Each of the four levelling legs of a shower drain ends in one of these, screwed to the slab. Take the leg's axis at floor level as datum. A 4 mm link plate lies on the floor with a 16 mm hole on the axis, tapering inward by 1° a side going down, and a round end of 17 mm radius. The post above has a face at 7 mm and a keyed socket in it: 12 mm across, 14.5 mm deep, tapering 1° a side, with a flat 5.2 mm from the axis. Both are joined by hand. Overhead are a 40 mm hand wheel and, on the side away from the channel's middle, sheet metal reaching out 29 mm; the floor screw, under 6 mm, is driven from straight above. The load is 600 N down, or 200 N up with a worker on the channel's far corner. That makes 120,000 a year.

Since the screw is driven from above, it has to sit outside the sheet metal. The 6 mm hole is 43 mm out, on a toe tapering from 27 to 18 mm.

The material is PA6-GF30, injection moulded. A solid toe would sink as it cools, so it is hollow underneath and stands on a 2.5 mm rim and a boss round the screw. At the heel the underside steps up by 4 mm to lie on the link plate.

The post's load goes straight down through a ring that passes through the link's hole to the floor: about 100 mm², so 6 MPa at 600 N. On top is a 14 mm spigot with the matching flat. Seat and spigot slip in with 0.1 mm of play, then four short ribs at the root, 0.2 mm oversize, are crushed. They bear over 1.5 mm, so a hand pushes the fit home, but friction alone holds an estimated 115 to 140 N, and would miss the 200 N up by 60 to 85 N. So a steel split pin, put in by hand, locks the post on the spigot. Its 3.2 mm hole goes straight through the axis, parallel to the flat and 14 mm above the floor; it lies across the mould's draw, so a side core forms it. The post's designer is asked for the same hole, 7 mm above the post's lower face, and for the same lock at any such joint higher up. At 200 N the pin bears on the spigot's two 2.4 mm walls with some 15 MPa, which PA6-GF30 carries easily.

The model, in FreeCAD:

```python
"""Foot."""

import FreeCAD as App
import Part
from FreeCAD import Vector
from math import asin, cos, radians, sin, tan

DRAFT = 1
SLOPE = tan(radians(DRAFT))
WALL, PLAY = 2.5, 0.2
SCREW_HOLE = 6
LINK_H = 4
LINK_END = 34
TOE_L, TOE_Z, TOE_ROOT, TOE_TIP = 43, 7, 27, 18
POST_D = 16
SPIGOT_D, SPIGOT_L, SPIGOT_FLAT, SPIGOT_BORE, TOE_BOSS = 12, 14, 5.2, 7, 10
SLIP, CRUSH, CRUSH_RIB, CRUSH_RIBS = 0.1, 0.2, 1.2, 4  # on the diameter: play of a plug fit, and interference of its ribs
CRUSH_L = 1.5
PIN_HOLE = 3.2


def section(points):
    """A face in the XZ plane through (x, z) points."""
    return Part.Face(Part.makePolygon([Vector(x, 0, z) for x, z in points + points[:1]]))


def turned(points):
    """A section of (radius, z) points, run round the z axis."""
    return section(points).revolve(Vector(0, 0, 0), Vector(0, 0, 1), 360)


def ribbed(diameter, length):
    """A tapered plug: it slips into a hole of that diameter, and the short ribs at its root, each with a lead-in, are crushed."""
    r, rib = (diameter - SLIP) / 2, CRUSH_RIB / 2
    plug = turned([(0, 0), (r, 0), (r - length * SLOPE, length), (0, length)])
    crushed = turned(
        [(0, 0), (rib, 0), (rib - CRUSH_L * SLOPE, CRUSH_L), (rib / 2, 2 * CRUSH_L), (0, 2 * CRUSH_L)]
    )
    out = (diameter + CRUSH) / 2 - rib
    ribs = []
    for i in range(CRUSH_RIBS):
        angle = radians((180 + 360 * i) / CRUSH_RIBS)
        ribs.append(crushed.translated(Vector(out * cos(angle), out * sin(angle), 0)))
    return plug.multiFuse(ribs)


def keyed(z):
    """The tapered spigot, with one flat, that plugs into the post above."""
    flat = SPIGOT_FLAT - SLIP / 2
    beyond = section(
        [(flat, 0), (SPIGOT_D, 0), (SPIGOT_D, SPIGOT_L), (flat - SPIGOT_L * SLOPE, SPIGOT_L)]
    ).translated(Vector(0, -SPIGOT_D, 0)).extrude(Vector(0, 2 * SPIGOT_D, 0))
    return ribbed(SPIGOT_D, SPIGOT_L).cut(beyond).translated(Vector(0, 0, z))


def heel_room():
    return turned([(0, 0), (LINK_END / 2 + 1, 0), (LINK_END / 2 + 0.5, LINK_H), (0, LINK_H)])


def toe_outline(inset, z):
    lean = asin((TOE_ROOT - TOE_TIP) / 2 / TOE_L)
    root, tip = TOE_ROOT / 2 - inset, TOE_TIP / 2 - inset
    root_left = Vector(-root * cos(lean), root * sin(lean), z)
    root_right = Vector(root * cos(lean), root * sin(lean), z)
    tip_right = Vector(tip * cos(lean), TOE_L + tip * sin(lean), z)
    tip_left = Vector(-tip * cos(lean), TOE_L + tip * sin(lean), z)
    return Part.Wire([
        Part.Arc(root_left, Vector(0, -root, z), root_right).toShape(),
        Part.LineSegment(root_right, tip_right).toShape(),
        Part.Arc(tip_right, Vector(0, TOE_L + tip, z), tip_left).toShape(),
        Part.LineSegment(tip_left, root_left).toShape(),
    ])


def toe(height, inset=0):
    """The toe's outline, drawn up to that height with draft."""
    return Part.makeLoft([toe_outline(inset, 0), toe_outline(inset + height * SLOPE, height)], True, True)


end, r, bore = TOE_Z + SPIGOT_L, POST_D / 2 - WALL, SPIGOT_BORE / 2

# The heel lies on the link; the toe stands on the floor on a rim and on the screw's boss
foot = toe(TOE_Z).cut(heel_room())
rim = LINK_END / 2 + 1 + WALL
pocket = toe(LINK_H, WALL).cut(
    turned([(0, 0), (rim, 0), (rim + LINK_H * SLOPE, LINK_H), (0, LINK_H)])
)
boss = turned(
    [(0, 0), (TOE_BOSS / 2, 0), (TOE_BOSS / 2 + LINK_H * SLOPE, LINK_H), (0, LINK_H)]
).translated(Vector(0, TOE_L, 0))
screw_hole = Part.makeCylinder(SCREW_HOLE / 2, TOE_Z, Vector(0, TOE_L, 0))
foot = foot.cut(pocket).fuse(boss).cut(screw_hole)

# Tapered seat in the link below, spigot above, cored through
seat = ribbed(POST_D, LINK_H).rotated(Vector(0, 0, 0), Vector(1, 0, 0), 180).translated(Vector(0, 0, LINK_H))
core = turned([(0, 0), (r, 0), (r - PLAY, LINK_H), (bore, TOE_Z - 1), (bore - PLAY, end), (0, end)])
core = core.makeFillet(
    1, [e for e in core.Edges if e.isClosed() and 1 < e.CenterOfMass.z < TOE_Z]
)
foot = foot.fuse(seat).fuse(keyed(TOE_Z)).cut(core)

# Hole for the split pin that locks the post on the spigot, parallel to the flat
pin_hole = Part.makeCylinder(
    PIN_HOLE / 2, 2 * SPIGOT_D, Vector(0, -SPIGOT_D, TOE_Z + SPIGOT_L / 2), Vector(0, 1, 0)
)
foot = foot.cut(pin_hole)

result = foot.removeSplitter()
Part.show(result)
```
